In the side of a robot's wrist, this wheel passes drive from one spur gear to another, so that both turn the same way.

- The two gears have 27 teeth of module 2 and 20 degrees, 14 mm wide. Their axes are 108 mm apart, and this wheel's axis lies midway on the line between them.
- It turns on a fixed 15 mm pin, on two ball bearings side by side, each 15 × 28 × 7. The pin's head and a spacer hold their inner rings.
- The bearings' ends are level with the gears' faces. The cover is 4.8 mm beyond.
- Torque in each gear is up to 38 N m, in either direction, at up to 2,000 rpm.
- Grease fills the space, and the cover is rarely opened.
- One per robot makes 3,000 a year.

With 54 mm to either neighbour, the wheel also has 27 teeth. What remains is to make it bear its load. An idler's teeth are pushed on one flank by the driver and on the other by the driven gear, so they bend both ways in each turn. That calls for a tough core under a hard skin: 16MnCr5, hobbed and case-hardened 0.4 mm deep.

Each mesh pushes with 38 / 0.027 = 1.4 kN. Both pushes point the same way across the line of centres, so the bearings see about 2.8 kN. Two side by side share it.

The bore is straight, 27.99 mm, and ground after hardening. It presses lightly on both outer rings. A shoulder between them would take width from bearings that already fill the 14 mm, and the pin holds the inner rings anyway. Between bore and tooth roots the rim is (49 − 28) / 2 = 10.5 mm thick, so the press fit hardly loads the roots.

The part in CadQuery (millimetres):

```python
"""Idler. Z is its axis, measured from the middle of the wrist toward the cover; the wheel lies from 89 to 103."""

import math
import cadquery as cq

LEAD_IN = 0.5
SNUG = 0.01  # off the diameter of a bearing's housing, M7
PRESSURE = math.radians(20)  # of the gear teeth

module = 2
count = 27
start = 89
end = 103
backlash = 0.12
pitch = module * count / 2


def polar(radius, degrees):
    return (radius * math.cos(math.radians(degrees)), radius * math.sin(math.radians(degrees)))


def half_tooth(r):
    """Degrees from a tooth's middle to its flank, at this radius."""
    roll = math.acos(min(pitch * math.cos(PRESSURE) / r, 1))
    return math.degrees((math.pi * module / 2 - backlash) / (2 * pitch) + math.tan(PRESSURE) - PRESSURE - math.tan(roll) + roll)


def hob():
    """Involute spur teeth of 20 degrees; one tooth points along +X."""
    base, root, tip = pitch * math.cos(PRESSURE), pitch - 1.25 * module, pitch + module + 0.4
    bend = 0.55 * base + 0.45 * tip

    def flank(r, middle, side):
        return polar(r, middle + side * (180 / count - half_tooth(r)))

    gaps = cq.Workplane("XY", origin=(0, 0, start))
    for k in range(count):
        middle = 360 * (k + 0.5) / count
        gaps = (
            gaps.moveTo(*flank(root, middle, -1))
            .lineTo(*flank(base, middle, -1))
            .threePointArc(flank(bend, middle, -1), flank(tip, middle, -1))
            .lineTo(*flank(tip, middle, 1))
            .threePointArc(flank(bend, middle, 1), flank(base, middle, 1))
            .lineTo(*flank(root, middle, 1))
            .close()
        )
    return gaps.extrude(end - start)


idler = (
    cq.Workplane("XY", origin=(0, 0, start))
    .circle(module * (count + 2) / 2)
    .circle((28 - SNUG) / 2)
    .extrude(end - start)
    .edges("%CIRCLE")
    .chamfer(LEAD_IN)
    .cut(hob())
)

result = idler
```
